This is the central body of a three-fingered robot hand. Measure from the middle of the wrist face at the palm side: X to the fingers, Y to the thumb, Z to the back.

Three servos, 46.5 x 28.5 x 34 mm, sit centred at Z 25.5 with output axes along Z at (103.5, ±43) and (20.5, 66.5), 11.25 from their noses. Finger noses point along X, the thumb's at 110° to it. Each takes M2.5 screws 32 behind its axis and 22 apart, in both 34 mm-spaced faces, and must slide out nose first. Two more M2.5 screws go into one side of each, 12 apart, 28 behind a finger's axis and 4 behind the thumb's. A wrist tongue 34 wide and 39 long enters between Z 9.2 and 37.7, with two 6 mm pins from the palm side at X 6.5 and 32.5, and four M2.5 screws from the back at X 9.5 and 33.5, Y ±5. A 57 x 48 power board lies between the finger servos. A 54.6 x 35.6 multiplexer board stands on edge at Y -43.8, and a 17.8 x 20.7 microcontroller at X 59.2. A cover screws on at the back, a tray with the touch board at the palm side, and a plate of cable sockets at the wrist. A stalled finger rocks its servo with 3.9 N m, and cases reach 75 °C. We need 20 a year.

At 75 °C PLA would go soft, so the core is printed in ABS, palm side down. Twenty a year with this many pockets suits printing.

The body is 47 deep. That leaves a 4.5 bridge over each servo and 8.2 of floor under its tail. A finger seat grips only the last 10.75 of the case and is open ahead of that, so the servo slides out forwards. The 3.9 N m becomes a couple across the 34 of the case: 115 N, or 57 N at each of two screws. Their holes are 4.6 wide to take metal sleeves, so that screw preload doesn't creep the plastic.

The board's bay is 53.6 wide and leaves 1.7 of wall beside each finger servo. Below the tongue the floor is almost 9 thick, with 5.98 holes that hold the pins in a light press. Upright holes print 0.1 small, which would strain the ABS four times as much, so these two are reamed to size. A 3.9 floor runs forward as a lobe under each finger, blended into the body with a 3.5 radius.

The model, in build123d:

```python
"""Palm core."""

import functools
from build123d import *

ROOT_X, ROOT_Y = 103.5, 43  # spread axes of the two fingers
THUMB_X, THUMB_Y, THUMB_HEADING = 20.5, 66.5, 110  # swing axis of the thumb, and the way its servo points
ROOT_Z = 25.5  # middle of the three root servos
SPREAD = (-35, 35)
SERVO_L = 46.5
SERVO_W = 28.5
SERVO_H = 34
SERVO_NOSE = 11.25
SERVO_TAIL = SERVO_L - SERVO_NOSE
CORNER_REAR = -32
CORNER_Y = 11
SIDE_X = (-4, -28)
SIDE_Z = 6
PRINTED_CLEAR = 2.9  # for M2.5
PILOT_22 = 1.8
PILOT_29 = 2.3
PLAY = 0.25  # a side, in printed seats
WASHER_BORE = 6.4
KNUCKLE_HALF_HORN = 10.8
PALM_CHIP_ROOM = 2
CORE_DEPTH, CORE_HALF, CORE_FRONT, CORE_FLOOR = 47, 59, 105.5, 2.9
COVER_HALF = 60.5
CORE_HEEL = [(0, 36, 0), (5.5, 36, 3), (5.5, 48, 7), (32, CORE_HALF, 70)]
FLOOR_LOBE = [(119, CORE_HALF, 6), (124, 43, 20), (118, 25, 12), (CORE_FRONT, 19, 3)]
LOBE_T, LOBE_FILLET, LOBE_POCKET, LOBE_POCKET_X = 3.9, 3.5, (16, 24), (90, 108.5)  # the floor under a finger, with two shallow pockets
SKIRT_H = 6.6
TRAY_SCREW_X, TRAY_SCREW_Z, TAB_W = 58, 3.4, 14
SEAT_FACE, THUMB_BRIDGE = 79, -27  # where the core ends over the tails of the root servos
THUMB_WALL = 2.5  # under the thumb's side screws
SLEEVE, SLEEVE_HOLE = (2.7, 4.5, 2.5), 4.6  # upright holes print 0.1 small: a push fit
SLEEVE_TOP, SLEEVE_PROUD = SERVO_H / 2 + SLEEVE[2], 0.2  # the washers clamp the bridge, and stand clear of the floor
TAPPING_DEPTH = 10.2  # for 2.2 x 9.5, from under the head
BAY_REAR, BAY_FRONT, BAY_HALF = 46.6, 104, 26.8
BAY_X = (BAY_REAR + BAY_FRONT) / 2
LEAD_NOTCH = (82, 94.5, 33.4)  # from x, to x, down to z
MUX_POCKET = [(13, -31, 3), (13, -47.5, 3), (33, -56.8, 40), (64.4, -56.8, 8), (64.4, -31, 5)]
MCU_POCKET_X, MCU_POCKET_Y, MCU_POCKET = 56.2, 41.2, (14.5, 15.6)
PORT_Y, PORT_Z, PORT_WAY = -27.3, 23, (14, 32)  # opening in the wrist face, which every plug of the harness passes
LEAD_WAYS = [  # x, y and z limits of the ways between bay and pockets
    ((BAY_REAR, 56), (-38, -20), (38, CORE_DEPTH)),
    ((BAY_REAR, 64.4), (-38, -20), (CORE_FLOOR, 27)),
    ((49.5, 63), (20, 38), (21, 44.3)),  # the microcontroller's plug passes it
    ((13, 36), (-36, PORT_Y + PORT_WAY[0] / 2), (6, 41.4)),  # behind the wrist sockets
]
COVER_SCREWS = [(65, 55.6), (65, -55.6), (99, 26.4), (99, -26.4), (4, 32.3), (4, -33.3), (43, 10.5)]
VENT_X, VENT_PITCH, VENT_Y, VENT, VENT_SLANT = 9.5, 6.4, 11.5, (5.5, 1.8), 55
CHIP_PITCH, CHIP_X = 19.6, 13.5
PALM_CHIPS = [(CHIP_X + CHIP_PITCH * i, CHIP_PITCH * (j - 2.5)) for j in range(6) for i in range(6)
              if not (i == 0 and j in (0, 5) or i == 5 and j in (2, 3))]
PALM_PLUG_X = 81.5
PCB_T = 1.6
HUB_HOLES = (51, 42)
HUB_POST = (6.4, 9)
HUB_Z = 11
SH_SOCKET = (6, 4.25, 2.9)
SH_ROOM = 5.8
MUX = (54.6, 35.6)
MUX_X = 39.7
MUX_Y = -43.8
MUX_Z = 24.9
MUX_FACE = MUX_Y + PCB_T / 2
MUX_LOW = MUX_Z - MUX[1] / 2
MUX_REAR, MUX_FRONT = MUX_X - MUX[0] / 2, MUX_X + MUX[0] / 2
MCU = (17.8, 20.7)
MCU_X = 59.2
MCU_SLOT = 30.9
PORT_PLATE, PORT_T, PORT_EAR, PORT_SCREWS = (16.4, 34), 2, 6.5, 37  # socket plate; width of its ears and pitch of their screws
PORT_DEPTH = 14
TONGUE_L, TONGUE_H = 39, 28.5  # with the cross-section of a servo
TONGUE_TOP = 37.7  # both faces of the socket's roof fall on layers of the print
TONGUE_SCREWS = [(x, y) for x in (9.5, 33.5) for y in (-5, 5)]
TONGUE_LOW = TONGUE_TOP - TONGUE_H
WRIST_SLEEVE = (*SLEEVE[:2], 6)  # through the roof onto each insert, so that the preload stays in metal
PIN_X = (6.5, 32.5)
PIN_LEAD_IN = 6.8
PIN_SEAT = 5.98
NECK_W = 34
UP = (Align.CENTER, Align.CENTER, Align.MIN)
DOWN = (Align.CENTER, Align.CENTER, Align.MAX)
FINGER_ROOTS = [Pos(ROOT_X, side * ROOT_Y, ROOT_Z) for side in (1, -1)]
THUMB_ROOT = Pos(THUMB_X, THUMB_Y, ROOT_Z) * Rot(0, 0, THUMB_HEADING)
FLIP = Rot(180, 0, 0)
TAIL_CORNERS = [[turn * Pos(CORNER_REAR, y, 0) for y in (-CORNER_Y, CORNER_Y)] for turn in (Rot(0, 0, 0), FLIP)]  # toward +z, and toward -z
PORT_FACE = Location(Plane((0, PORT_Y, PORT_Z), x_dir=(0, -1, 0), z_dir=(-1, 0, 0)))


def rounded(corners):
    """A sketch through (x, y, corner radius) points."""
    with BuildSketch() as sketch:
        Polygon(*[corner[:2] for corner in corners], align=None)
        for x, y, radius in corners:
            if radius:
                fillet(sketch.vertices().sort_by_distance((x, y, 0))[0], radius)
    return sketch.sketch


def symmetric(half):
    """The same, mirrored about the x axis."""
    return rounded([*[(x, -y, radius) for x, y, radius in half], *half[::-1]])


def block(x, y, z):
    """A box between the limits given on each axis."""
    return Solid.make_box(abs(x[1] - x[0]), abs(y[1] - y[0]), abs(z[1] - z[0]), Plane((min(x), min(y), min(z))))


def vent_sketch():
    """Two herringbone rows of slots over the wrist socket."""
    with BuildSketch() as sketch:
        for side in (1, -1):
            with Locations(*[(VENT_X + VENT_PITCH * k, side * VENT_Y) for k in range(5)]):
                SlotOverall(*VENT, rotation=side * VENT_SLANT)
    return sketch.sketch


def socket_plate_sketch():
    """A plate with an ear at each end."""
    with BuildSketch() as sketch:
        RectangleRounded(*PORT_PLATE, 1)
        SlotCenterToCenter(PORT_SCREWS, PORT_EAR, rotation=90)
    return sketch.sketch


def gusset_sketch():
    """The cheek along the thumb servo, in that servo's frame; it sweeps back into the side of the palm."""
    side = -SERVO_W / 2
    with BuildSketch() as sketch:
        with BuildLine():
            Polyline((-16, side - 9), (-24, side - 9), (-24, side), (1, side), (1, side - 2.4))
            RadiusArc((1, side - 2.4), (-16, side - 9), -28)
        make_face()
    return sketch.sketch


@functools.cache
def make_palm_core():
    low, high = -SERVO_H / 2 - 0.3, SERVO_H / 2  # a root servo bears on the bridge over its tail
    top, floor = CORE_DEPTH - ROOT_Z, LOBE_T - ROOT_Z
    half, face = SERVO_W / 2, SEAT_FACE - ROOT_X
    with BuildPart() as core:
        extrude(symmetric(CORE_HEEL + [(CORE_FRONT, CORE_HALF, 0)]), CORE_DEPTH)
        extrude(symmetric(CORE_HEEL + FLOOR_LOBE), LOBE_T)
        extrude(THUMB_ROOT * gusset_sketch(), SERVO_H / 2, both=True)

        # Seats of the finger servos: each bears on the outer wall, over a lobe that is blended into the core
        opening = rounded([(face, floor, LOBE_FILLET), (5, floor, 0), (5, top, 0), (face, top, 0)])
        for side, root in zip((1, -1), FINGER_ROOTS):
            inner = -side * (half + PLAY)
            with Locations(root):
                add(block((-SERVO_TAIL - PLAY, 0), (inner, side * half), (low, high)), mode=Mode.SUBTRACT)
            extrude(root * Pos(0, inner) * Rot(90, 0, 0) * opening, 2 * SERVO_W, dir=(0, side, 0), mode=Mode.SUBTRACT)
            add(block(LEAD_NOTCH[:2], (side * 20, side * ROOT_Y), (LEAD_NOTCH[2], CORE_DEPTH)), mode=Mode.SUBTRACT)
            with BuildSketch(Plane.XY.offset(CORE_FLOOR)):
                with Locations(*[(x, side * ROOT_Y) for x in LOBE_POCKET_X]):
                    RectangleRounded(*LOBE_POCKET, 3)
                with Locations((ROOT_X, side * ROOT_Y)):  # way in for the horn's centre screw
                    Rectangle(SERVO_W, 6, align=(Align.MIN, Align.CENTER))
            extrude(amount=LOBE_T - CORE_FLOOR + 0.5, mode=Mode.SUBTRACT)

        # Seat of the thumb servo: it bears on the gusset
        with Locations(THUMB_ROOT):
            add(block((-SERVO_TAIL - PLAY, 5), (-half - 0.05, half + PLAY), (low, high)), mode=Mode.SUBTRACT)
            add(block((-21, 0), (half, 30), (8, high)), mode=Mode.SUBTRACT)  # lead way
            with Locations((0, 0, 4 - ROOT_Z)):
                Cylinder(14, 4.4, align=UP, mode=Mode.SUBTRACT)  # room for the horn
        step = rounded([(-21, 30, 0), (THUMB_BRIDGE, half, 0), (THUMB_BRIDGE, -17, 0), (-17, -17, 5), (-17, -26, 0), (5, -26, 0), (5, 30, 0)])
        extrude(THUMB_ROOT * Pos(0, 0, high) * step, top - high, mode=Mode.SUBTRACT)

        # Bay for the power hub, pockets for multiplexer and microcontroller
        with BuildSketch(Plane.XY.offset(CORE_FLOOR)):
            with Locations((BAY_X, 0)):
                RectangleRounded(BAY_FRONT - BAY_REAR, 2 * BAY_HALF, 2)
            for side in (1, -1):  # corner posts for the cover's screws
                with Locations((BAY_FRONT, side * (BAY_HALF + 0.4))):
                    RectangleRounded(16, 6, 2, mode=Mode.SUBTRACT)
            add(rounded(MUX_POCKET))
            with Locations((MCU_POCKET_X, MCU_POCKET_Y)):
                RectangleRounded(*MCU_POCKET, 2)
        extrude(amount=CORE_DEPTH, mode=Mode.SUBTRACT)
        with BuildSketch():  # window for the palm board's plugs
            with Locations((PALM_PLUG_X, 0)):
                RectangleRounded(15, 32, 2)
        extrude(amount=CORE_FLOOR, mode=Mode.SUBTRACT)
        for limits in LEAD_WAYS:
            add(block(*limits), mode=Mode.SUBTRACT)
        with Locations((BAY_X, 0, CORE_FLOOR)), GridLocations(HUB_HOLES[0], 2 * BAY_HALF - HUB_POST[1], 2, 2):
            Box(*HUB_POST, HUB_Z - CORE_FLOOR, align=UP)
        with BuildSketch(Plane.XY.offset(LOBE_T)):  # room for the knuckles at full spread
            with Locations(*[Pos(ROOT_X, side * ROOT_Y) * Rot(0, 0, -side * (SPREAD[1] + 8)) * Pos(8, 0) for side in (1, -1)]):
                Rectangle(32, 2 * KNUCKLE_HALF_HORN + 2.4)
        extrude(amount=CORE_DEPTH, mode=Mode.SUBTRACT)
        add(block((TRAY_SCREW_X - 4, TRAY_SCREW_X + 7), (1 - CORE_HALF, 10 - CORE_HALF), (CORE_FLOOR, SKIRT_H + 0.5)))  # boss for the tray's side screw
        add(block((CORE_FRONT - TAPPING_DEPTH - 1.5, BAY_FRONT), (-TAB_W / 2 - 2, TAB_W / 2 + 2), (CORE_FLOOR, SKIRT_H + 2)))  # boss for the tray's front screw
        add(block((CORE_FRONT - 1.8, CORE_FRONT), (-TAB_W / 2 - PLAY, TAB_W / 2 + PLAY), (0, SKIRT_H + 0.4)), mode=Mode.SUBTRACT)

        # Card guides; channels for the multiplexer's end sockets, and a trough for its lower plugs
        above_guide = (MUX_Z - SH_SOCKET[0], CORE_DEPTH)
        add(block((MUX_REAR - 1, MUX_REAR + 3), (MUX_Y - 5, MUX_Y + 4), (CORE_FLOOR, above_guide[0])))
        with Locations((MUX_X, MUX_Y, MUX_LOW)):
            Box(MUX[0] + PLAY, PCB_T + 2 * PLAY, CORE_DEPTH, align=UP, mode=Mode.SUBTRACT)
        add(block((MUX_X, MUX_FRONT + PLAY / 2), (MUX_FACE, MUX_FACE + SH_SOCKET[2] + 2 * PLAY), above_guide), mode=Mode.SUBTRACT)
        add(block((MUX_REAR - SH_ROOM, MUX_X), (MUX_FACE, MUX_FACE + 7.2), above_guide), mode=Mode.SUBTRACT)
        add(block((MUX_X, MUX_FRONT - 8), (MUX_FACE, MUX_FACE + 9), (MUX_LOW - SH_ROOM, CORE_FLOOR)), mode=Mode.SUBTRACT)
        with Locations((MCU_X, MCU_POCKET_Y, CORE_DEPTH)):
            Box(PCB_T + 2 * PLAY, MCU[0] + 2 * PLAY, MCU_SLOT, align=DOWN, mode=Mode.SUBTRACT)

        # Wrist: socket for the adaptor's tongue; seat of the socket plate and the opening behind it
        mouth = (-NECK_W / 2 - PLAY, NECK_W / 2 + PLAY)
        add(block((0, TONGUE_L + 0.5), mouth, (TONGUE_LOW - PLAY, TONGUE_TOP)), mode=Mode.SUBTRACT)
        extrude(PORT_FACE * offset(socket_plate_sketch(), PLAY, mode=Mode.PRIVATE), -PORT_T, mode=Mode.SUBTRACT)
        with Locations(PORT_FACE):
            with Locations((PORT_PLATE[0] / 2, 0)):  # the seat runs out at the corner of the heel
                Box(4, PORT_PLATE[1] + 2 * PLAY, PORT_T, align=DOWN, mode=Mode.SUBTRACT)
            Box(*PORT_WAY, PORT_DEPTH, align=DOWN, mode=Mode.SUBTRACT)
            with GridLocations(0, PORT_SCREWS, 1, 2):
                Hole(PILOT_22 / 2, TAPPING_DEPTH)
        extrude(Pos(0, 0, TONGUE_TOP) * vent_sketch(), CORE_DEPTH - TONGUE_TOP, mode=Mode.SUBTRACT)

        # Reliefs over the palm board's magnetometers
        with Locations(*[(x - 1, y) for x, y in PALM_CHIPS]):
            Box(8.6, 5.4, PALM_CHIP_ROOM, align=UP, mode=Mode.SUBTRACT)

        # Screw holes
        for root in (*FINGER_ROOTS, THUMB_ROOT):
            for corners, outside, proud in zip(TAIL_CORNERS, (top, ROOT_Z), (0, SLEEVE_PROUD)):
                with Locations(root), Locations(*corners), Locations((0, 0, outside)):
                    CounterBoreHole(SLEEVE_HOLE / 2, WASHER_BORE / 2, outside - SLEEVE_TOP + proud, outside - high)
        for root in FINGER_ROOTS:  # through both walls; the inner pair stays empty, as no straight driver reaches it
            with Locations(root), Locations(*[Pos(SIDE_X[1], 0, z) * Rot(90, 0, 0) for z in (-SIDE_Z, SIDE_Z)]):
                Cylinder(PRINTED_CLEAR / 2, 2 * (CORE_HALF - ROOT_Y) + 2, mode=Mode.SUBTRACT)
        with Locations(THUMB_ROOT), Locations(*[Pos(SIDE_X[0], -22, z) * Rot(90, 0, 0) for z in (-SIDE_Z, SIDE_Z)]):
            CounterBoreHole(PRINTED_CLEAR / 2, 2.6, 22 - half - THUMB_WALL, 22 - half)
        with Locations(*[(x, y, CORE_DEPTH) for x, y in TONGUE_SCREWS]):
            CounterBoreHole(SLEEVE_HOLE / 2, WASHER_BORE / 2, CORE_DEPTH - TONGUE_TOP - WRIST_SLEEVE[2], CORE_DEPTH - TONGUE_TOP)
        with Locations(*[Pos(x, 0, 0) * FLIP for x in PIN_X]):
            CounterSinkHole(PIN_SEAT / 2, PIN_LEAD_IN / 2, TONGUE_LOW, 90)
        with Locations(*[(x, y, CORE_DEPTH) for x, y in COVER_SCREWS]):
            Hole(PILOT_22 / 2, 9)
        with Locations((BAY_X, 0, HUB_Z)), GridLocations(*HUB_HOLES, 2, 2):
            Hole(PILOT_29 / 2, 8.7)
        with Locations(*tray_screw_places()):
            Hole(PILOT_22 / 2, TAPPING_DEPTH)
    return core.part


def tray_screw_places():
    """Where the heads of the tray's three screws bear."""
    sides = [Pos(TRAY_SCREW_X, side * COVER_HALF, TRAY_SCREW_Z) * Rot(-90 * side, 0, 0) for side in (1, -1)]
    return [*sides, Pos(CORE_FRONT, 0, TRAY_SCREW_Z) * Rot(0, 90, 0)]


result = make_palm_core()
```
